A small pneumatic tyre with an inner tube is mounted on a rim that splits in its middle plane; this is the half toward the vehicle, a sewer crawler. Taking the split as datum, the wheel carrier's flange is 72 mm across and its face lies 5 mm inboard. It has a 35 mm spigot that centres both halves, and four M6 threads on a 58 mm circle. The tyre's bead sits on a 101.6 mm diameter, with its heel 25 mm inboard, and must not slide off there. The wheel carries up to 250 N and 18 N m, and lives in wet grit. 800 pieces are needed a year.

Every working surface is round and shares one axis, so I turn the part from 6061 and then drill it. No tool has to be paid for, and the bead seat runs true to the 35 mm bore.

The web is 5 mm thick, which fills the space between flange and split. Four 6.6 mm holes let the M6 screws clamp both halves onto the flange. At 18 N m they hold 18 / (4 x 0.029) = 155 N each, which friction under the clamped faces carries.

The seat is a drum of 101.6 mm. Beyond 25 mm it rises in a cone to a lip of 122 mm, which stops the bead. Inside, the drum opens slightly toward its mouth, so its wall goes from 3.5 mm at the web to 2.4 mm at the bead's heel. The lip's inboard edge, 32 mm from the split, is rounded by 2.5 mm. Its other edge, at the top of the cone, is rounded by 2 mm, since the sidewall leans on it there and a sharp edge would chafe and cut it as the tyre flexes. The two roundings take 4.1 mm of the lip's 4.5 mm width. Paint protects the surface.

The model, in FreeCAD:

```python
"""Inner rim."""

import math

import FreeCAD as App
import Part
from FreeCAD import Vector

Z = Vector(0, 0, 1)
CLEAR = {2: 2.4, 2.5: 2.9, 3: 3.4, 4: 4.5, 5: 5.5, 6: 6.6, 8: 9}
RIM_R = 61
RIM_HALF = 32
BEAD_R = 50.8
RIM_BORE = 35
SPOKES = 8
SPOKE_TURN = -2
RIM_BACK_WEB = 5
RIM_BOLT_R = 29


def outline(*corners):
    """A polygon in (radius, height); a third number rounds that corner."""
    points = [Vector(c[0], 0, c[1]) for c in corners]
    bends = []
    for i, c in enumerate(corners):
        p = points[i]
        if len(c) == 2:
            bends.append([p])
            continue
        r = c[2]
        back = (points[i - 1] - p).normalize()
        ahead = (points[(i + 1) % len(points)] - p).normalize()
        half = back.getAngle(ahead) / 2
        inward = (back + ahead).normalize()
        reach = r / math.tan(half)
        middle = p + inward * (r / math.sin(half) - r)
        bends.append([p + back * reach, middle, p + ahead * reach])
    edges = []
    for i, bend in enumerate(bends):
        edges.append(Part.LineSegment(bends[i - 1][-1], bend[0]).toShape())
        if len(bend) == 3:
            edges.append(Part.Arc(*bend).toShape())
    return Part.Face(Part.Wire(edges))


def turn(section):
    """Revolves a half section in (radius, place along the axis)."""
    return section.revolve(Vector(0, 0, 0), Z, 360)


def polar(r, angle):
    return r * math.cos(math.radians(angle)), r * math.sin(math.radians(angle))


def ring_of(r, count, first=0):
    return [polar(r, first + 360 * k / count) for k in range(count)]


RIM_BOLTS = ring_of(RIM_BOLT_R, 4, 180 / SPOKES + SPOKE_TURN)
RIM_LIP = [(BEAD_R, 0), (BEAD_R, RIM_HALF - 7), (RIM_R, RIM_HALF - 4.5, 2), (RIM_R, RIM_HALF, 2.5)]  # the sidewall leans on the 2 mm rounding


def inner_rim_blank():
    return turn(outline((RIM_BORE / 2, 0), *RIM_LIP, (BEAD_R - 2, RIM_HALF), (BEAD_R - 3.5, RIM_BACK_WEB, 3), (RIM_BORE / 2, RIM_BACK_WEB)))


rim = inner_rim_blank()
rim = rim.cut([Part.makeCylinder(CLEAR[6] / 2, RIM_BACK_WEB, Vector(x, -y, 0), Z) for x, y in RIM_BOLTS])

result = rim
Part.show(result)
```
